A steel plate closes an opening in the underside of a robot's base, and this seal keeps washdown water out to IP67. The base has a step 0.7 mm deep for it, 151 × 109 mm with corners of radius 20 mm. The opening inside the step is 142.8 × 100 mm at its widest, on the same centre, so the ledge is at least 4.1 mm wide. The plate lies flat on the metal round the step, and its screws are all outside it. Each base takes one seal, 1,000 a year.

Since the plate rests on metal, the step's depth alone decides the squeeze. Foam 1 mm thick, closed-cell so that it cannot soak through, is pressed 30% in 0.7 mm.

I make the ring 3.5 mm wide, to suit the ledge at its narrowest. It starts 0.2 mm inside the step's wall, so it drops in without buckling. Its inner edge stays at least 0.4 mm short of the opening, so no foam hangs over the hole. With the screws outside the step, the ring needs no holes and has no weak places at its corners. It is die cut from sheet.

The model, in CadQuery:

```python
"""Floor gasket. Its middle lies at x = 13, y = 0, as x and y count from the robot's upright axis."""

import cadquery as cq

FOAM = 1
SUMP_FROM = -58
SUMP_TO = 84
SUMP_HALF = 50


def sump_step(inset, thickness=FOAM):
    return (
        cq.Workplane("XY", origin=((SUMP_FROM + SUMP_TO) / 2, 0, 0))
        .rect(SUMP_TO - SUMP_FROM + 2 * (4.5 - inset), 2 * (SUMP_HALF + 4.5 - inset))
        .extrude(thickness)
        .edges("|Z")
        .fillet(20 - inset)
    )


def floor_gasket():
    """Drawn at its free thickness. Screws in the ring's path would get holes, with foam round their inner side; here there are none."""
    return sump_step(0.2).cut(sump_step(3.7))


result = floor_gasket()
```
